The sheet cover of an oil skimmer slides down over an upright steel plate and is held by one vertical screw. Design the piece on the plate that receives this screw.

- Yearly need: 300.
- The plate is 5 mm thick and 148 mm wide. Its inner face and top edge are the datums.
- The cover's top sheet has its underside 1 mm above the top edge, and should rest on this piece.
- The screw is M5, on the plate's centre line and 7 mm from the inner face. It reaches 5.5 mm below the sheet's underside.
- A belt turns 31 mm below the sheet.
- People lift the whole 12 kg machine by its cover, so the screw may pull upwards with 118 N.

With 5.5 mm of screw to use, a 5 mm thick piece gives one diameter of thread and lets the screw just come through. I cut it from S235 sheet by laser, weld it to the plate and tap it afterwards, so that welding cannot distort the thread.

It is 24 mm wide and stands 15 mm out from the plate, which leaves 8 mm beyond the screw's axis. Its top stands 1 mm above the plate's top edge to meet the sheet, so only 4 mm of its thickness joins the plate. The lifting load bends it at the weld: 118 N x 7 mm = 826 N mm on a section of 24 x 4² / 6 = 64 mm³, or 13 MPa. The two free corners are rounded to 3 mm. Threads are masked when the frame is powder coated.

The model, in OpenSCAD:

```openscad
// Lug. The origin is on the screw's axis, in the face that the cover's sheet rests on,
// 1 mm above the plate's top edge. +z points down; the plate's inner face is at y = -7.

$fn = 96;

M5 = 5;
SHEET = 1.5;
SLIDE_GAP = 0.5;
CORNER_R = 2 * SHEET;
FRONT_Y = -58;
TOP_SCREW_Y = -44;
PLATE_T = 5;
MOTOR_Y = FRONT_Y + SHEET + SLIDE_GAP;
PLATE_Y = MOTOR_Y + PLATE_T;
LUG_W = 24;
LUG_L = 15;
eps = 0.01;

module outline() {
    translate([0, PLATE_Y - TOP_SCREW_Y])
        hull() {
            translate([-LUG_W / 2, 0])
                square([LUG_W, LUG_L - CORNER_R]);
            for (side = [-1, 1])
                translate([side * (LUG_W / 2 - CORNER_R), LUG_L - CORNER_R])
                    circle(r = CORNER_R);
        }
}

module lug() {
    difference() {
        linear_extrude(height = PLATE_T)
            outline();
        translate([0, 0, -eps])
            cylinder(d = M5, h = PLATE_T + 2 * eps);
    }
}

lug();
```
